This is the moving half of a shock absorber in a prosthetic leg, and it carries the alignment pyramid. Heights are from the pyramid's dome centre.

- Pyramid: 16.5 mm across at +34, narrowing downward at 14°, with faces to the front, the back and both sides; four set screws press at +30.
- A separate dome ring, 37 mm across, rests at +16. Its 19.7 mm bore is bevelled 3 mm at the bottom.
- Bushes, 34 mm bore: −56 to −48 and −9.5 to −1.5.
- Spring, 30 mm outside, pushes up at +10. A 4 mm pin, 12.4 mm off axis on the leg's outer side, drives it.
- The spring's upper seat has an 8 mm pilot and hangs on an M4 × 30 cap screw from above. The lower seat is 30.4 mm across.
- Four fixed stops, at the front, the back and both sides, 10 mm wide with tops at −67, end the 10 mm downward stroke and ±15° of twist. The housing's floor is at −82.5.
- 2,040 N and 260 N m, every step, for years. 200 legs a year.

Pyramid, pin hole and stop notches must agree in angle, so I make them in one piece. It is stainless 420, turned, milled, hardened to 45 HRC, and ground where it runs in the bushes.

The outside is 33.92 mm, for 0.08 mm of play. The 31.4 mm bore clears the lower seat and leaves a wall of 1.26 mm. Its section modulus is 1,018 mm³, so 260 N m gives 255 MPa at the upper bush. The bore's inner corner has a 1.2 mm round, so the end is flat only to 29 mm across, and the edge of a square-ended 30 mm spring would foul the round by 0.1 mm. I keep the round, for the wall bends there, and ask the spring's designer for a 0.5 mm bevel round the outside of both ends. That leaves the spring's face 29 mm across, so it sits on the flat alone.

The notches end at −57, which is 10 mm above the stops and 1 mm short of the lower bush. Their flanks are cut at 15°, to land flat on the stops.

The end is 6 mm thick and holds the pressed pin. The head runs out into it with a 3 mm round, and the pyramid's faces have the same root radius, since this neck bends at every step. The pin hole cuts 1.2 mm up into the head's round. It lies at the side, within 2 mm of the line about which the load on the toes bends the leg. But 15° of twist carries its edge 12.4 × sin 15° + 2 = 5.2 mm from that line, where it sees 5.2 / 12.4 = 42% of the peak stress at its radius, or about 1.3 times the peak if the hole triples it. So its place at the side doesn't make it safe. Sideways bending does load it fully. The cap screw's head is sunk in the pyramid's top. The fatigue life of the neck needs a test, with sideways load and at full twist both ways as well.

The model, in CadQuery:

```python
"""Sliding tube. The lower pyramid is one piece with it, so that the pyramid's faces, the notches and the drive pin always agree.

The solid's origin is the dome's centre. TUBE_BOTTOM, TUBE_TOP, VANE_TOP and DOME_Z are heights above the ground. Each fixed stop is a vane with a sleeve over it.
"""

import math
import cadquery as cq

CLEARANCE = {2: 2.2, 4: 4.5, 5: 5.5, 6: 6.6, 8: 8.5}
GUIDE_D = 34
RUNNING = 0.08
STROKE, TWIST = 10, 15
TUBE_BOTTOM, TUBE_TOP, TUBE_END_T, TUBE_END_R, TUBE_BORE = 183, 270, 6, 1.2, 31.4
VANES = 4
VANE_TOP = 185.5
SLEEVE_W = 10
SLEEVE_CAP = 1.5
DRIVE_PIN_HOLE_D = 3.98
UPPER_PIN_Y = 12.4
NOSE_PILOT_D = 8
SPRING_TOP = TUBE_TOP - TUBE_END_T
NOTCH_TOP = VANE_TOP + SLEEVE_CAP + STROKE
DOME_R = 25
DOME_Z = 254
PYRAMID_W = 16.5
PYRAMID_ANGLE = 14
PYRAMID_TOP = 34
PYRAMID_ROOT = 23
PYRAMID_ROOT_R = 3
HEAD_ROOT_R, HEAD_HOLLOW_Z = 3, 21  # under the dome, the lower pyramid's head runs out round into the tube's end; it is hollow up to here


def sin(degrees):
    return math.sin(math.radians(degrees))


def cos(degrees):
    return math.cos(math.radians(degrees))


def pyramid_half(z):
    return PYRAMID_W / 2 - (PYRAMID_TOP - z) * sin(PYRAMID_ANGLE) / cos(PYRAMID_ANGLE)


HEAD_BLANK_R = math.sqrt(DOME_R ** 2 - PYRAMID_ROOT ** 2)


def pyramid_flank():
    """What is cut away from one of the pyramid's four sides; its root is rounded."""
    return (
        cq.Workplane("XZ")
        .polyline([
            (pyramid_half(PYRAMID_ROOT), PYRAMID_ROOT),
            (DOME_R, PYRAMID_ROOT),
            (DOME_R, PYRAMID_TOP + 1),
            (pyramid_half(PYRAMID_TOP + 1), PYRAMID_TOP + 1),
        ])
        .close()
        .extrude(DOME_R, both=True)
        .edges("|Y").edges("<X")
        .fillet(PYRAMID_ROOT_R)
    )


DOME_SEAT, TUBE_END, TUBE_LIP = TUBE_TOP - DOME_Z, SPRING_TOP - DOME_Z, TUBE_BOTTOM - DOME_Z
SEAT_SCREW_Z = PYRAMID_TOP - 4.5
SEAT_SCREW_BORE = 7.5


def tube_section():
    """From the dome's centre."""
    r = (GUIDE_D - RUNNING) / 2
    bore_r = TUBE_BORE / 2
    return (
        cq.Workplane("XZ")
        .moveTo(r - 0.5, TUBE_LIP)
        .lineTo(r, TUBE_LIP + 0.5)
        .lineTo(r, DOME_SEAT - 0.8)
        .lineTo(r - 0.8, DOME_SEAT)
        .lineTo(HEAD_BLANK_R + HEAD_ROOT_R, DOME_SEAT)
        .tangentArcPoint((HEAD_BLANK_R, DOME_SEAT + HEAD_ROOT_R), relative=False)
        .lineTo(HEAD_BLANK_R, PYRAMID_TOP - 0.5)
        .lineTo(HEAD_BLANK_R - 0.5, PYRAMID_TOP)
        .lineTo(SEAT_SCREW_BORE / 2, PYRAMID_TOP)
        .lineTo(SEAT_SCREW_BORE / 2, SEAT_SCREW_Z)
        .lineTo(CLEARANCE[4] / 2, SEAT_SCREW_Z)
        .lineTo(CLEARANCE[4] / 2, HEAD_HOLLOW_Z)
        .lineTo(NOSE_PILOT_D / 2, HEAD_HOLLOW_Z)
        .lineTo(NOSE_PILOT_D / 2, TUBE_END)
        .lineTo(bore_r - TUBE_END_R, TUBE_END)
        .tangentArcPoint((bore_r, TUBE_END - TUBE_END_R), relative=False)
        .lineTo(bore_r, TUBE_LIP + 0.3)
        .lineTo(bore_r + 0.3, TUBE_LIP)
        .close()
    )


def tube_notch():
    """In plan: at either end of the twist, one flank lies flat on a stop sleeve."""
    flank = [
        (y * cos(TWIST) - SLEEVE_W / 2 * sin(TWIST), y * sin(TWIST) + SLEEVE_W / 2 * cos(TWIST))
        for y in (GUIDE_D / 4, 2 * GUIDE_D / 3)
    ]
    return (
        cq.Workplane("XY", origin=(0, 0, TUBE_LIP))
        .polyline([(x, -y) for x, y in flank] + flank[::-1])
        .close()
        .extrude(NOTCH_TOP - TUBE_BOTTOM)
        .edges("|Z")
        .fillet(4.2)
    )


tube = tube_section().revolve(360, (0, 0), (0, 1))

flank_cut = pyramid_flank()
for turn in range(0, 360, 90):
    tube = tube.cut(flank_cut.rotate((0, 0, 0), (0, 0, 1), turn))

notch = tube_notch()
for i in range(VANES):
    tube = tube.cut(notch.rotate((0, 0, 0), (0, 0, 1), i * 360 / VANES))

drive_pin_hole = (
    cq.Workplane("XY", origin=(0, UPPER_PIN_Y, DOME_SEAT))
    .circle(DRIVE_PIN_HOLE_D / 2)
    .extrude(TUBE_END_T + 1, both=True)
)
tube = tube.cut(drive_pin_hole)

result = tube
```
